We need a quick coupling between a gearmotor and a disc brush on a floor scrubber. The cleaner lifts the brush, twists it and lets go, by feel and without tools. One design must serve both brushes, which turn in opposite directions: 6,000 a year.

Zero is the brush's back, heights upward.
- Shaft: 15 mm, pointing down, with a 20 mm shoulder at height 20. Its key is 5 wide, 18 long and stands out 2 mm. An M6 screw and a 24 mm washer close it from below.
- The brush has three studs on a 76 mm circle. Necks are 8 mm, up to height 3.2. Heads are 13 mm, up to 6.5.
- The brush's back is flat from a 48 mm opening, which takes the washer and the screw's head, out to 116 mm. There a water trough begins, which must stay uncovered.

Torque is 4.5 N·m, 9 at peak. When raised and still, the 0.6 kg brush must not drop off. Dirty water and detergent run over everything.

Two directions of rotation make the part symmetrical. A 3 mm disc has three 13.6 mm holes for the stud heads, each with an 8.4 mm slot running 30° both ways. Whichever way the motor turns, it drives the studs into the slots' ends. At 9 N·m each stud carries 9 / (3 × 0.038) = 79 N.

At rest nothing drives them, so a nib stands 0.6 mm into the slot before each end. Behind it a second slot leaves a 2 mm web that springs. This calls for acetal: it flexes repeatedly, slides on the studs and doesn't mind detergent. At 6,000 a year it is injection moulded in one piece.

The sleeve round the shaft is 20 mm high, up to the shoulder. The key presses on it with 1,200 N over 18 × 2 mm, 33 MPa at peak. The wall is thicker round the keyway. The disc takes the torque from the sleeve in shear, 9,000 / (2π × 10.8² × 3) = 4 MPa at peak, and three ribs stiffen it against bending when the floor tilts the brush.

The model, in CadQuery:

```python
"""Brush hub."""

import math

import cadquery as cq

SIDES = (1, -1)
STUD_R = 38
STUD_TURN = 30
SHAFT_D = 15
SHAFT_KEY = (5, 18)
HUB_H = 20
HUB_T = 3
HUB_R = 54


def polar(radius, angle):
    return radius * math.cos(math.radians(angle)), radius * math.sin(math.radians(angle))


def arc_slot(radius, start, end, width):
    """Round-ended slot along an arc about the hub's axis, as deep as the plate."""
    inner, outer, mid = radius - width / 2, radius + width / 2, (start + end) / 2
    tip_r, tip = math.hypot(radius, width / 2), math.degrees(math.atan2(width / 2, radius))
    return (
        cq.Workplane("XY")
        .moveTo(*polar(outer, start))
        .threePointArc(polar(outer, mid), polar(outer, end))
        .threePointArc(polar(tip_r, end + tip), polar(inner, end))
        .threePointArc(polar(inner, mid), polar(inner, start))
        .threePointArc(polar(tip_r, start - tip), polar(outer, start))
        .close()
        .extrude(HUB_T)
    )


key, r = SHAFT_KEY[0] / 2 + 0.03, SHAFT_D / 2 + 0.03

hub = cq.Workplane("XY").circle(HUB_R).extrude(HUB_T)
for a in (0, 120, 240):  # twist slots for either way of turning, each with a sprung nib before both ends
    hub = hub.cut(arc_slot(STUD_R, a - STUD_TURN, a + STUD_TURN, 8.4))
    hub = hub.cut(cq.Workplane("XY").center(*polar(STUD_R, a)).circle(6.8).extrude(HUB_T))
    for s in SIDES:
        nib = a + s * (STUD_TURN - 4.5)
        hub = hub.cut(arc_slot(STUD_R + 7.2, nib + 4 * s - 18, nib + 4 * s + 18, 2))
        hub = hub.union(cq.Workplane("XY").center(*polar(STUD_R + 4.8, nib)).circle(1.2).extrude(HUB_T))

boss = (
    cq.Sketch()
    .circle(r + 3.3)
    .push([(r - 0.5, 0)])  # wall round the keyway
    .circle(6.6)
    .reset()
    .clean()
)
hub = hub.union(cq.Workplane("XY").workplane(offset=HUB_T).placeSketch(boss).extrude(HUB_H - HUB_T, taper=1))

rib = cq.Workplane(
    obj=cq.Solid.makeLoft(
        [
            cq.Wire.makePolygon(
                [cq.Vector(x, -1.2, 2), cq.Vector(x, 1.2, 2), cq.Vector(x, 0.9, top), cq.Vector(x, -0.9, top)],
                close=True,
            )
            for x, top in ((r + 1, 14), (HUB_R - 2, 5))
        ],
        True,
    )
)
for a in (60, 180, 300):
    hub = hub.union(rib.rotate((0, 0, 0), (0, 0, 1), a))

bore = (
    cq.Workplane("XY")
    .circle(r)
    .extrude(HUB_H)
    .union(cq.Workplane("XY").center((r + 2.3) / 2, 0).rect(r + 2.3, 2 * key).extrude(HUB_H))
)
hub = hub.cut(bore)

result = hub
```
